An inductive charging receiver looks down through the floor of a pallet robot, and this part holds it there. The receiver is 160 mm square, 33 high and weighs 1.9 kg. Its two ears have their undersides 16 mm above its lower face, with 5.5 mm holes at x ±40, y ±98 mm from its centre. The lower face must be flush with the underside of the steel base plate, which is 6 mm thick and has a 240 mm square opening around the receiver. The plate has M5 threads at x ±80, y ±131. A battery tray passes 30 mm above the plate. The charging field heats any metal close to the receiver. One per vehicle makes 30 a year.

The opening keeps the steel 40 mm from the receiver, and whatever bridges it must not bring metal back. So the panel is acetal, which the field doesn't heat.

Its thickness follows from the heights: ears at 16 mm less 6 mm of base plate leaves 10 mm. That also gives an M5 thread two diameters in the plastic, enough for a receiver that weighs 19 N, so the ears screw straight into the panel.

The panel is 284 mm long in y and rests on 22 mm of steel at each end. In x it is 236 mm, just inside the opening. A 161 mm window lets the receiver down through it with 0.5 mm a side. The outline and the window are milled, since acetal gives off formaldehyde under a laser, and the holes are drilled, four of 5.5 mm for the base plate's screws and four tapped.

CAD program (OpenSCAD, mm):

```openscad
// Charger panel. The origin is on the receiver's centre line; z = 0 is the panel's underside, 6 mm above the receiver's lower face.

$fn = 96;

CLEAR_5 = 5.5;  // ISO 273 clearance hole, M5
CHARGER_SIDE = 160;
CHARGER_HOLES = [80, 196];
PANEL_SIZE = [236, 284];
PANEL_T = 10;
PANEL_HOLES = [160, 262];
SIDES = [1, -1];  // left and right, or front and rear

module rounded_rectangle(size, r) {
    offset(r = r)
        square([size[0] - 2 * r, size[1] - 2 * r], center = true);
}

// Round holes in a sketch.
module holes(d, places) {
    for (p = places)
        translate(p)
            circle(d = d);
}

function grid(d) = [for (sx = SIDES, sy = SIDES) [sx * d[0] / 2, sy * d[1] / 2]];

module panel() {
    linear_extrude(height = PANEL_T)
        difference() {
            rounded_rectangle(PANEL_SIZE, 10);
            rounded_rectangle([CHARGER_SIDE + 1, CHARGER_SIDE + 1], 10);
            holes(CLEAR_5, grid(PANEL_HOLES));
            holes(5, grid(CHARGER_HOLES));
        }
}

panel();
```
